Above the front of the rover's circuit-board deck sits a small platform for the camera mast, antenna and light sensor. The technician wants to see the plugs beneath it without taking it off.

Datum is the rover's middle, x forward, y left. Four M3 standoffs, 25 mm high, stand at x -4 and 56, y ±57. The mast is 35 mm across at (39, -14), with screws of 2.9 mm on a 27 mm circle at 60, 180 and 300°; a camera ribbon and two servo leads come down its middle. The antenna socket has a 6.35 mm thread, at (42, -52). The light sensor's two 2.2 mm screws are at (61, -25) and (61, -39), and pass through to a clip below. A hex key must reach deck screws at (31, ±60) from above. Mast and head weigh less than 1.5 N. Stay within y ±75. Ten a year.

Seeing the plugs calls for a clear sheet, and acrylic laser-cuts with clean edges and needs no finish. At ten a year, one flat cut part is all this has to be.

The plate is 76 x 124 mm, just enough to surround the four standoffs and the light sensor's screws. It is 3 mm thick: the head's 1.5 N over the 114 mm between standoffs gives well under 1 MPa, so the thickness is there for handling and firm screwing.

Under the mast a 17 mm hole passes the ribbon and leads and still leaves 3.3 mm of plate to the mast's screw holes. The antenna's hole is 6.5 mm. Screw holes are 3.4 and 2.7 mm, loose on their screws, because acrylic cracks if a thread bites into it. Two notches, 5 mm wide and 5 mm deep, let the key down to the deck screws, so the deck can be unscrewed with the platform still on.

CAD program (FreeCAD, mm):

```python
"""Upper plate."""

from math import cos, radians, sin
import FreeCAD as App
import Part
from FreeCAD import Vector

SIDES = (-1, 1)  # the sign of y; sizes across the rover count from its middle
CLEAR_M25 = 2.7
CLEAR_M3 = 3.4
DECK_POSTS = [(x, side * 60) for x in (-56, 31) for side in SIDES]
UPPER_POSTS = [(x, side * 57) for x in (-4, 56) for side in SIDES]
UPPER_THICK = 3
UPPER_REAR = -10
UPPER_FRONT = 66
UPPER_HALF = 62
KEY_NOTCH = 5  # lets a key down to the deck's front screws
ANTENNA = (42, -52)
SMA_D = 6.35
LIGHT_SENSOR = (61, -32)
LIGHT_SCREW_PITCH = 14
MAST = (39, -14)
MAST_BORE, MAST_PCD, MAST_SCREWS = 19, 27, (60, 180, 300)


def polar(r, angle, centre=(0, 0)):
    return centre[0] + r * cos(radians(angle)), centre[1] + r * sin(radians(angle))


LIGHT_SCREWS = [(LIGHT_SENSOR[0], LIGHT_SENSOR[1] + side * LIGHT_SCREW_PITCH / 2) for side in SIDES]

plate = Part.makeBox(UPPER_FRONT - UPPER_REAR, 2 * UPPER_HALF, UPPER_THICK, Vector(UPPER_REAR, -UPPER_HALF, 0))
corners = [e for e in plate.Edges if abs(e.BoundBox.ZLength - UPPER_THICK) < 0.01]
plate = plate.makeFillet(3, corners)

r = KEY_NOTCH / 2
h = KEY_NOTCH - r
slot = Part.Wire([
    Part.LineSegment(Vector(r, -h, 0), Vector(r, h, 0)).toShape(),
    Part.Arc(Vector(r, h, 0), Vector(0, h + r, 0), Vector(-r, h, 0)).toShape(),
    Part.LineSegment(Vector(-r, h, 0), Vector(-r, -h, 0)).toShape(),
    Part.Arc(Vector(-r, -h, 0), Vector(0, -h - r, 0), Vector(r, -h, 0)).toShape(),
])
notch = Part.Face(slot).extrude(Vector(0, 0, UPPER_THICK + 2))
cutters = [notch.translated(Vector(DECK_POSTS[-1][0], side * UPPER_HALF, -1)) for side in SIDES]

for places, d in (
    (UPPER_POSTS + [polar(MAST_PCD / 2, a, MAST) for a in MAST_SCREWS], CLEAR_M3),
    ([MAST], MAST_BORE - 2),
    ([ANTENNA], SMA_D + 0.15),
    (LIGHT_SCREWS, CLEAR_M25),
):
    for x, y in places:
        cutters.append(Part.makeCylinder(d / 2, UPPER_THICK + 2, Vector(x, y, -1)))

result = plate.cut(cutters)
Part.show(result)
```
